This board closes the plinth of a 4 kg tabletop robot arm from below and stands on its feet.

Requirements, from the plinth's centre, x to the rear:
- Four glued feet, 12 mm across and 3 mm high, at (±88, ±100). With its load the arm weighs 41 N, and near tipping two feet carry it all.
- A steel plate lies on the board, with M4 threads at (-25, ±80) and (55, ±80).
- A clear light guide, 186 x 238 mm, lies on its edge. A wooden frame of 192 x 248 mm above that must hide the board from view.
- Six 3 mm wood screws go up at (-86.5, ±60), (-35, ±113.5) and (35, ±113.5).
- Heads of four M3 bolts, 5.5 mm across and 3 mm high, hang under the steel at (-31.5, ±6) and (-11.5, ±21). They should stay within reach.
- A tray, 108 mm wide with 4 mm corners, fills the rear from x = 24 and comes out downward.
- Nothing may scratch the table.
- 20 a year, for dry rooms.

The feet decide the outline. They reach x = ±94, so the board is 188 mm deep, and at 240 mm wide it stands 1 mm outside the light guide and still hides under the frame. It is 6 mm walnut-faced plywood, routed and oiled, which stays flat and matches the wood above.

All ten screws come from below, where only 3 mm of air separates board and table. Their holes are therefore countersunk at 90°: 6 mm across for the wood screws and 9 mm for the M4.

The M3 bolt heads get 7 mm holes right through. The heads find room in them, and a key can retighten the bolts with the board in place.

The rear opening starts at x = 23.7 and is 108.6 mm wide, which leaves the tray 0.3 mm a side. Its 4.3 mm corners follow the tray's. On each side of it 65.7 mm of board remains to carry a rear foot.

The model, in CadQuery:

```python
"""Bottom board."""

import cadquery as cq

TURRET_X = -11.5
CLEAR = {2: 2.4, 2.5: 2.9, 3: 3.4, 4: 4.5}
SUNK_HEAD = {3: 6, 4: 8.96}
PLY = 6
BOTTOM_X = 188
BOTTOM_Y = 240
BAY_X = 24
TRAY_Y = 108
STACK_SCREWS = [(x, s * y) for x, y in ((-86.5, 60), (-35, 113.5), (35, 113.5)) for s in (-1, 1)]
BOTTOM_SCREWS = [(x, y) for x in (-25, 55) for y in (-80, 80)]
BOLT_WELL = 7
TURRET_BOLTS = [(-20, -6), (-20, 6), (0, -21), (0, 21)]


def both(half):
    return (-half, half)


def patch(xs, ys, radius, height):
    """A plate with round corners, between two values on x and y."""
    return (
        cq.Workplane("XY")
        .center(sum(xs) / 2, sum(ys) / 2)
        .rect(abs(xs[1] - xs[0]), abs(ys[1] - ys[0]))
        .extrude(height)
        .edges("|Z")
        .fillet(radius)
    )


BOLTS = [(TURRET_X + x, y) for x, y in TURRET_BOLTS]


def make_bottom_board():
    return (
        patch(both(BOTTOM_X / 2), both(BOTTOM_Y / 2), 1, PLY)
        .cut(patch((BAY_X - 0.3, BOTTOM_X), both(TRAY_Y / 2 + 0.3), 4.3, PLY))
        .faces(">Z")
        .workplane(origin=(0, 0, 0))
        .pushPoints(BOLTS)
        .hole(BOLT_WELL)
        .faces("<Z")
        .workplane(origin=(0, 0, 0))
        .pushPoints(STACK_SCREWS)
        .cskHole(CLEAR[3], SUNK_HEAD[3], 90)
        .pushPoints(BOTTOM_SCREWS)
        .cskHole(CLEAR[4], SUNK_HEAD[4], 90)
    )


result = make_bottom_board()
```
